We need the shell of a bait tank for small boats, 5,000 a year. It must hold 55 L with the surface 285 mm above its underside, weigh 7 kg at most, and stay within 720 x 460 x 475 mm. It stands strapped on deck in sun and salt.

Datum: centre of the floor's underside, x to the right, y to the back.
- Hatch frame, 440 x 366 mm, on top and centred. It needs an opening of 366 x 292 mm, corners R42, and M4 screws at (±201, ±85) and (±72, ±162).
- Inlet fitting: 26.3 mm shank through the front wall at x = -133, 340 mm up.
- Drain fitting: 32.9 mm shank through the floor at (196, -160). Its 44 mm flange and washer stand 4.2 mm high inside, yet the tank must drain to half a litre.
- Mark a place for a spare fitting on the right end, 355 mm up.

A closed shell with a small opening leaves no way out for a moulding core, so I rotomould it in HDPE and then rout the opening and drill the holes. The process wants an even wall and easy corners: 5 mm, R100 in plan and R12 along the edges, with 1 degree of draft.

At 638 x 408 x 420 mm it holds about 65 L at the given level. With the opening cut out, the surface is about 1.13 m², so the shell weighs 5.4 kg; a 7 mm wall would bring 7.5 kg.

The drain's flange would stand proud of a flat floor. A sump 4.5 mm deep puts it 0.3 mm below floor level, with a 46 mm flat for the 44 mm flange. Three gutters across the floor and one along it, equally deep, lead there and stiffen the floor. They stand out 4.5 mm below the floor and keep about 0.2 L.

The sides are slightly crowned. A ring raised 1 mm marks the spare fitting's place.

The model, in FreeCAD:

```python
"""Tank."""

import math
import FreeCAD as App
import Part
from FreeCAD import Vector

DRAFT = 1
TANK_PLAN, TANK_H, TANK_EDGE = (638, 408, 100), 420, 12
TANK_WALL, CROWN_R, PORT_D = 5, 12000, 27
SUMP_D, SUMP_DEPTH, DRAIN_HOLE = 60, 4.5, 33.5  # the drain's flange lies below the floor
GUTTERS, GUTTER_W = 3, 44
INLET_X, INLET_Z, DRAIN_AT = -133, 340, (196, -160)
SPOT_D, SPOT_BORE, SPOT_H, SPOT_Z = 70, 30, 1, 355
SEAL_PLAN = (366, 292, 42)
SCREWS = [(i * x, j * y) for x, y in ((201, 85), (72, 162)) for i in (-1, 1) for j in (-1, 1)]
SCREW_HOLE = 4.5
X, Y, Z = Vector(1, 0, 0), Vector(0, 1, 0), Vector(0, 0, 1)
FRONT = App.Placement(
    Vector(0, CROWN_R - TANK_PLAN[1] / 2, 0), App.Rotation(Z, math.degrees(INLET_X / CROWN_R))
) * App.Placement(Vector(0, -CROWN_R, 0), App.Rotation())
INLET = (
    FRONT
    * App.Placement(Vector(0, 0, 0), App.Rotation(X, -DRAFT))
    * App.Placement(Vector(0, 0, INLET_Z), App.Rotation(X, -90))
)
SUMP = App.Placement(Vector(DRAIN_AT[0], DRAIN_AT[1], -SUMP_DEPTH), App.Rotation())
SPOT = App.Placement(Vector(TANK_PLAN[0] / 2, 0, 0), App.Rotation(Y, -DRAFT)) * App.Placement(
    Vector(0, 0, SPOT_Z), App.Rotation(Y, 90)
)


def crowned_plan(inset, z):
    """The tank's plan: four shallow arcs with rounded corners."""
    length, width, radius = TANK_PLAN
    x, y = CROWN_R - length / 2, CROWN_R - width / 2
    # the corner's centre is equally far from the arcs' centres (-x, 0) and (0, -y)
    span = math.hypot(x, y)
    reach = math.sqrt((CROWN_R - radius) ** 2 - (span / 2) ** 2) / span
    cx, cy = reach * y - x / 2, reach * x - y / 2
    end = math.degrees(math.asin(cy / (CROWN_R - radius)))
    side = math.degrees(math.asin(cx / (CROWN_R - radius)))
    edges = []
    for sign, turn in ((1, 0), (-1, 180)):
        for px, py, r, start, stop in (
            (-x, 0, CROWN_R - inset, -end, end),
            (cx, cy, radius - inset, end, 90 - side),
            (0, -y, CROWN_R - inset, 90 - side, 90 + side),
            (-cx, cy, radius - inset, 90 + side, 180 - end),
        ):
            centre = Vector(sign * px, sign * py, z)
            edges.append(Part.makeCircle(r, centre, Z, turn + start, turn + stop))
    return Part.Wire(edges)


def rounded_rect(centre, length, width, radius):
    """A level rectangle with rounded corners."""
    x, y = length / 2 - radius, width / 2 - radius
    arcs = [
        Part.makeCircle(radius, centre + Vector(i * x, j * y, 0), Z, start, start + 90)
        for i, j, start in ((1, 1, 0), (-1, 1, 90), (-1, -1, 180), (1, -1, 270))
    ]
    edges = []
    for arc, following in zip(arcs, arcs[1:] + arcs[:1]):
        start = arc.valueAt(arc.LastParameter)
        stop = following.valueAt(following.FirstParameter)
        edges += [arc, Part.makeLine(start, stop)]
    return Part.Wire(edges)


def tank_body(inset=0):
    """The closed tank with crowned sides, or the room inside its wall."""

    def gutter(x, y, length, width):
        length, width, radius = length - inset / 2, width - inset / 2, 18 - inset / 4
        narrowing = SUMP_DEPTH * math.tan(math.radians(65))
        top = rounded_rect(Vector(x, y, inset), length, width, radius)
        bottom = rounded_rect(
            Vector(x, y, inset - SUMP_DEPTH),
            length - 2 * narrowing,
            width - 2 * narrowing,
            radius - narrowing,
        )
        return Part.makeLoft([bottom, top], True, True)

    height = TANK_H - 2 * inset
    narrowing = height * math.tan(math.radians(DRAFT))
    body = Part.makeLoft(
        [crowned_plan(inset, inset), crowned_plan(inset + narrowing, inset + height)], True, True
    )
    rims = [e for e in body.Edges if abs(e.Vertexes[0].Z - e.Vertexes[-1].Z) < 1]
    body = body.makeFillet(TANK_EDGE - inset, rims)

    # raised seat for a spare fitting
    bore, outside = SPOT_BORE + inset / 3, SPOT_D - inset / 3
    base = Vector(0, 0, -0.5)
    seat = Part.makeCone(outside / 2, (outside - 9) / 2, SPOT_H + 0.5, base)
    seat = seat.cut(Part.makeCone(bore / 2, (bore + 9) / 2, SPOT_H + 0.5, base))
    seat.Placement = SPOT * App.Placement(Vector(0, 0, -inset), App.Rotation())
    body = body.fuse(seat)

    # gutters stiffen the floor and lead to the sump
    body = body.fuse(gutter(0, DRAIN_AT[1], 2 * DRAIN_AT[0] + GUTTER_W, GUTTER_W))
    for i in range(GUTTERS):
        x = (i - (GUTTERS - 1) / 2) * DRAIN_AT[0]
        body = body.fuse(gutter(x, 0, GUTTER_W, GUTTER_W - 2 * DRAIN_AT[1])).removeSplitter()
    radius = (SUMP_D - inset) / 2
    sump = Part.makeCone(
        radius, radius - SUMP_DEPTH, SUMP_DEPTH, Vector(DRAIN_AT[0], DRAIN_AT[1], inset), -Z
    )
    return body.fuse(sump).removeSplitter()


tank = tank_body().cut(tank_body(TANK_WALL))

lid = Vector(0, 0, TANK_H - 10)
tank = tank.cut(Part.Face(rounded_rect(lid, *SEAL_PLAN)).extrude(Vector(0, 0, 11)))
for x, y in SCREWS:
    tank = tank.cut(Part.makeCylinder(SCREW_HOLE / 2, 11, lid + Vector(x, y, 0)))

for place, d in ((INLET, PORT_D), (SUMP, DRAIN_HOLE)):
    port = Part.makeCylinder(d / 2, 11, Vector(0, 0, -1))
    port.Placement = place
    tank = tank.cut(port)

result = tank.removeSplitter()
Part.show(result)
```
